Support the operator's seat on a small excavator, between two sheet-steel consoles that are welded to the same floor.

Datum: the floor's surface, and the middle of the left console's length.
- The consoles' facing walls stand 425 mm apart. The left one is 595 long and 350 high; the right one is 314 high and reaches at least as far at both ends.
- The seat has four M8 threads in its base, on 300 mm fore and aft by 260 mm across, centred 40 mm ahead of the datum. It is screwed on from below, on the bench.
- The floor has an opening of 360 × 320 mm, centred under these threads. The screws are reached through it.
- Cables from the control levers pass underneath: in through the consoles' walls, and out through the floor's opening.
- Seated load: 1,000 N.
- The lap belt is fixed to the seat, just behind the rear threads. In a tip-over it may pull forward and up with 15,000 N (ISO 6683); the support may then bend, but must not let go.
- Rain, and boots against the front.

Two are needed a year.

The consoles already close both sides, so the support needs only a front, a top and a back. One strip of 4 mm S235, laser-cut and bent twice, makes all three. It is welded to the floor and to the console walls, which also stiffens the walls.

It is 575 mm long, 10 mm inside the left console at each end, which leaves a ledge for the weld. Its 314 mm height brings the top level with the right console's wall.

The seat's bolts stand 82 mm from the consoles. With 500 N on each side, the top bends by 500 × 82.5 = 41 N m over a section of 575 × 4 mm, which is 27 MPa. That leaves plenty for jolts.

The belt is harder on it. Its 15,000 N come almost wholly on the two rear bolts, about 7.5 kN on each. With its edges held by the consoles' 3 mm walls, the top folds round a bolt at about 2π × 235 × (4² + 3²) / 4 = 9.2 kN. So it holds, but it may be left bent, and must be replaced after a tip-over.

The four holes are 9 mm, plain clearance for M8. The space underneath stays open for the screws and the levers' cables.

The model, in CadQuery:

```python
"""Seat box. z is the height over the floor, and -x is forward. The middle of the left console's length lies at x = -112."""

import cadquery as cq

CLEAR = {3: 3.4, 5: 5.5, 6: 6.6, 8: 9, 10: 11, 12: 13.5, 14: 15.5, 16: 17.5, 20: 22, 24: 26}
BEND_R = {2: 2.5, 3: 4, 4: 5, 5: 6.5, 6: 10, 8: 14, 10: 18, 12: 25}  # inner radius for each thickness
LEFT_CONSOLE = {"x": -112, "y": -835, "length": 595, "width": 140}
RIGHT_CONSOLE = {"y": -270, "width": 140, "high": 314}
SEAT_BOX_T, SEAT_BOLTS = 4, (300, 260)

SEAT_Y = (LEFT_CONSOLE["y"] + LEFT_CONSOLE["width"] / 2, RIGHT_CONSOLE["y"] - RIGHT_CONSOLE["width"] / 2)
SEAT_X = (LEFT_CONSOLE["x"] - LEFT_CONSOLE["length"] / 2 + 10, LEFT_CONSOLE["x"] + LEFT_CONSOLE["length"] / 2 - 10)
SEAT_HIGH = RIGHT_CONSOLE["high"]
SEAT_AT = (sum(SEAT_X) / 2 - 40, sum(SEAT_Y) / 2)

front, rear = SEAT_X
length, width = rear - front, SEAT_Y[1] - SEAT_Y[0]
floor = cq.Workplane("XY", origin=(sum(SEAT_X) / 2, sum(SEAT_Y) / 2, 0))

inside = (
    floor.box(length - 2 * SEAT_BOX_T, width, SEAT_HIGH - SEAT_BOX_T, centered=(True, True, False))
    .edges("|Y and >Z")
    .fillet(BEND_R[SEAT_BOX_T])
)

result = (
    floor.box(length, width, SEAT_HIGH, centered=(True, True, False))
    .edges("|Y and >Z")
    .fillet(BEND_R[SEAT_BOX_T] + SEAT_BOX_T)
    .cut(inside)
    .faces(">Z")
    .workplane(origin=(*SEAT_AT, SEAT_HIGH))
    .rarray(*SEAT_BOLTS, 2, 2)
    .hole(CLEAR[8], SEAT_BOX_T)
)
```
